- The barrel of a cable drum, on which a 6.5 mm tether is wound. One per reel, 150 a year.
- Must let 200 m lie between the flanges without passing 250 mm diameter.
- Flange inner faces: 125 mm either side of the drum's middle. The flanges are drawn together by screws in four rods, 12 mm thick and 249.4 long, on a 50.9 mm radius.
- The tether's inner end enters the drum through a rubber grommet made for a 16 mm hole, centred 14 mm from one flange.
- Torque on the drum reaches 40 N m. Wet, dirty cable.

A 120 mm tube does it: 38 turns in each of ten layers, at a mean diameter of 185 mm, hold 221 m. The tether bends on more than 18 times its own thickness.

I saw it from 6061-T6 tube, 120 mm with a 5 mm wall, and bore it out to 114 mm, +0.2/0, which leaves a 3 mm wall. The four rods reach 113.8 mm across, so they centre the core without a machined spigot. Tube bought with a 3 mm wall won't do as it comes: its bore can be several tenths out of size and round, and the rods have only 0.2 mm to spare. At 250 mm it is 0.6 longer than the rods, which makes the screws clamp the tube and not just the rods.

On the first layer 40 N m pulls with 40 / 0.0633 = 632 N, which squeezes the wall with 632 / (6.5 × 3) = 32 MPa. Later layers add to that, so a full drum wound under load is to be tested. The only other work is the 16 mm hole for the grommet.

The model, in build123d:

```python
"""Drum core."""

from functools import cache
from build123d import *

DRUM_W = 250
CORE_D = 120
CORE_WALL = 3
CORE_WAY = 16
X = Vector(1, 0, 0)
Y = Vector(0, 1, 0)


def facing(at, way, x=None):
    """The place at a point whose z axis points along way."""
    return Location(Plane(origin=at, z_dir=way, x_dir=x or (Y if abs(Vector(way).X) > 0.9 else X)))


def cut_round(*points):
    """Cuts a stepped hole through (diameter, depth) points at each current location."""
    tool = Solid.revolve(Face(Wire.make_polygon([(d / 2, 0, -z) for d, z in [(0, points[0][1]), *points, (0, points[-1][1])][: None if points[-1][0] else -1]])), 360, Axis.Z)
    add(tool, mode=Mode.SUBTRACT)


def hole(d, depth):
    cut_round((d, 0), (d, depth))


CORE_WAY_Z = DRUM_W / 2 - 14


@cache
def make_drum_core():
    with BuildPart() as core:
        Cylinder(CORE_D / 2, DRUM_W)
        Cylinder(CORE_D / 2 - CORE_WALL, DRUM_W, mode=Mode.SUBTRACT)
        with Locations(facing((CORE_D / 2, 0, CORE_WAY_Z), X)):
            hole(CORE_WAY, 2 * CORE_WALL)  # the tether's inner end
    return core.part


result = make_drum_core()
```
